On the right of a machine's hood, a fairing has to close the step between a wide front box and the narrower engine hood, and carry the emergency stop. Lengths run along its outer face from the front box, heights from the ground.

- It hangs from the roof, welded to its underside at 1,404 mm. The roof's edge runs inward at 11.8 degrees for 521 mm, then straight back for 352 mm.
- The hood's side panel lies 5 mm inside the rear stretch.
- Stop button at 265, height 1,348, in a 22.3 mm hole with a 3.2 mm keyway. Its backing plate takes M6 screws at 155/1,318 and 375/1,378.
- An inspection hatch on M6 screws at 34/1,192, 34/1,276 and 330/1,276.
- A guard strip on M6 studs at 110/1,178 and 300/1,233.
- It must take a knock from rubble. 20 a year.

With a single bend of 11.8 degrees, one sheet follows the whole roof edge, so there is no upright joint at the bend to seal or grind. I use 3 mm S235, laser-cut and folded. The metal lies inside the roof's edge line, which leaves 2 mm to the side panel.

The lower edge rises in a straight line from 1,130 mm at the front to 1,388 at the rear. The sheet is therefore deep where stop, hatch and guard sit, and narrows to a 16 mm strip at the tail.

All holes are cut in the flat. The keyway keeps the stop button from turning, and the two outlying screws tie the backing plate in, so a blow on the button spreads over a wide area. Behind the hatch is a three-cornered opening that stays inside its screws. The cut edges are broken by 0.25 mm, since hands reach here, and the sheet is painted.

CAD program (CadQuery, mm):

```python
"""Wing right.

x runs to the rear from the machine's slew axis, which lies 750 mm ahead of the front box's rear edge; y runs to the right from
the machine's middle, and z up from the ground under its tracks. on_wing takes lengths along the outer face, from the front box.
"""

import math
import cadquery as cq

EDGE_BREAK = 0.25  # brushed onto the cut edges of plates that are too large for the tumbler, before welding and paint
CLEAR = {3: 3.4, 5: 5.5, 6: 6.6, 8: 9, 10: 11, 12: 13.5, 16: 17.5}
SHEET_T = 3
HOOD_TOP = 1407
ROOF = HOOD_TOP - SHEET_T
BOX_HALF = 298
WING_PATH, WING_EDGE = ((750, BOX_HALF), (1260, 191), (1612, 191)), ((750, 1130), (1612, 1388))
WING_SCREWS = ((110, 1178), (300, 1233))
STOP_AT = (265, 1348)
STOP_SCREWS = ((-110, -30), (110, 30))
STOP_HOLE, STOP_KEY = 22.3, (12.95, 3.2)  # IEC 60947-5-1: the hole and its keyway, from the middle and wide
WING_HATCH_SCREWS = ((330, 1276), (34, 1276), (34, 1192))


def shifted(at, *points):
    return [(at[0] + x, at[1] + y) for x, y in points]


(x0, z0), (x1, z1) = WING_EDGE
front, bend, rear = WING_PATH
dx, dy = bend[0] - front[0], bend[1] - front[1]

# The outside of the wing: x along it, y up, and z into the sheet
on_wing = cq.Plane(origin=(*front, 0), xDir=(dx, dy, 0), normal=(dy, -dx, 0))

# The folded sheet, which starts 1 mm behind the front box
inner_bend = (bend[0] - SHEET_T * math.tan(math.atan2(-dy, dx) / 2), bend[1] - SHEET_T)
middle = (z0 + ROOF) / 2
wing = (
    cq.Workplane("XY", origin=(0, 0, z0))
    .polyline([
        rear,
        bend,
        on_wing.toWorldCoords((1, 0, 0)).toTuple()[:2],
        on_wing.toWorldCoords((1, 0, SHEET_T)).toTuple()[:2],
        inner_bend,
        (rear[0], rear[1] - SHEET_T),
    ])
    .close()
    .extrude(ROOF - z0)
    .edges(cq.selectors.NearestToPointSelector((*bend, middle)))
    .fillet(SHEET_T)
    .edges("|Z")
    .edges(cq.selectors.NearestToPointSelector((*inner_bend, middle)))
    .fillet(2 * SHEET_T)
)

# The sloping lower edge
below = (
    cq.Workplane("XZ")
    .polyline([(x0 + 5, z0), (x1, z1), (x1, z0 - 1), (x0 - 5, z0 - 1), (x0 - 5, z0)])
    .close()
    .extrude(-BOX_HALF)
)
wing = wing.cut(below)

# The stop button's hole and keyway
stop = (
    cq.Workplane(on_wing)
    .center(*STOP_AT)
    .circle(STOP_HOLE / 2)
    .extrude(SHEET_T)
    .center(STOP_KEY[0] / 2, 0)
    .rect(*STOP_KEY)
    .extrude(SHEET_T)
)
wing = wing.cut(stop)

# The hatch opening
hatch = (
    cq.Sketch()
    .polygon([(52, 1202), (310, 1276), (52, 1276), (52, 1202)])
    .vertices(">X")
    .fillet(3)
    .reset()
    .vertices("<X")
    .fillet(8)
    .reset()
)
wing = wing.cut(cq.Workplane(on_wing).placeSketch(hatch).extrude(SHEET_T))

# Cut edges broken on both skins: not the edges across the sheet, as long as it is thick, nor the lines beside the bend
wing = (
    wing.edges()
    .filter(
        lambda edge: edge.geomType() != "LINE"
        or (abs(edge.Length() - SHEET_T) > 0.1 and abs(edge.Center().x - bend[0]) > SHEET_T)
    )
    .chamfer(EDGE_BREAK)
)

# Screw holes, whose rims stay sharp
screws = (
    cq.Workplane(on_wing)
    .pushPoints([*WING_SCREWS, *WING_HATCH_SCREWS, *shifted(STOP_AT, *STOP_SCREWS)])
    .circle(CLEAR[6] / 2)
    .extrude(SHEET_T)
)
result = wing.cut(screws)
```
